- Top cross member in the frame of a facade robot that hangs on ropes. It carries the rope guides and the eye for the backup line.
- Datum: the beam's middle. It fits between two aluminium posts whose inner faces are 320 mm apart; the posts are 40 mm deep, front to back.
- Upright at the middle: a welded-in sleeve, 24 mm across, for the eye bolt.
- Front to back at 92 mm either side: welded-in sleeves, 16 mm across, for the guides' M8 bolts.
- Four 14 mm cover posts are welded to its rear face, 62 and 138 mm either side.
- Backup line: 730 N at the middle; allow double for a snatch.
- Rope guides: up to 900 N each, 53 mm in front of the beam's axis.
- Outdoors, in spray. 30 a year.

The snatch on the backup line decides the section. I take box tube of 40 x 30 x 2.5 in 6061-T6, which welds to the posts and is as deep as they are.

As a beam on plain supports, 1,460 N x 320/4 gives 117 N m. With the 24 mm hole taken out of the top and bottom walls, the section modulus is about 1,340 mm³, so the stress is 87 MPa. Welded 6061 yields at about 105 MPa. The stiff posts lower the real figure.

The guides twist the beam, but a closed tube hardly notices: 900 N x 53 mm = 48 N m at each end makes about 9 MPa of shear.

The tube is sawn to 320 mm and drilled through both walls for the three sleeves, which keep the bolts from crushing it. Posts and sleeves shut the tube, so a 4 mm hole through top and bottom, 115 mm from the middle, vents it during welding and drains it later.

CAD program (build123d, mm):

```python
"""Load beam."""

from build123d import *

SIDES = (1, -1)  # right, left
TUBE_W, TUBE_D, TUBE_WALL = 30, 40, 2.5
POST_X = 175
RUNG_L = 2 * POST_X - TUBE_W
VENT = 4
BEAM_SLEEVE = 16
BEAM_VENT_X = 115  # posts and sleeves shut the beam, so it has a vent for welding, which also drains it
EYE_SLEEVE = 24
GUIDE_BOLT_X = 92


def at(x, y, z, way=(0, 0, 1), x_dir=None):
    """A place whose z points that way."""
    return Location(Plane((x, y, z), x_dir=x_dir or ((0, 1, 0) if abs(way[0]) > 0.5 else (1, 0, 0)), z_dir=way))


BACK = (0, 1, 0)
HANGING = (Align.CENTER, Align.CENTER, Align.MAX)


def drill(d, depth):
    """A hole down from each current location."""
    Cylinder(d / 2, depth, align=HANGING, mode=Mode.SUBTRACT)


length = RUNG_L
through = [(s * GUIDE_BOLT_X, BEAM_SLEEVE) for s in SIDES]
upright = [(0, EYE_SLEEVE), (BEAM_VENT_X, VENT)]

with BuildPart() as tube:
    with BuildSketch(Plane.YZ):
        RectangleRounded(TUBE_D, TUBE_W, TUBE_WALL + 0.5)
        RectangleRounded(TUBE_D - 2 * TUBE_WALL, TUBE_W - 2 * TUBE_WALL, 0.5, mode=Mode.SUBTRACT)
    extrude(amount=length / 2, both=True)
    for x, d in through:
        with Locations(at(x, TUBE_D / 2, 0, BACK)):
            drill(d, TUBE_D)
    for x, d in upright:
        with Locations((x, 0, TUBE_W / 2)):
            drill(d, TUBE_W)

result = tube.part
```
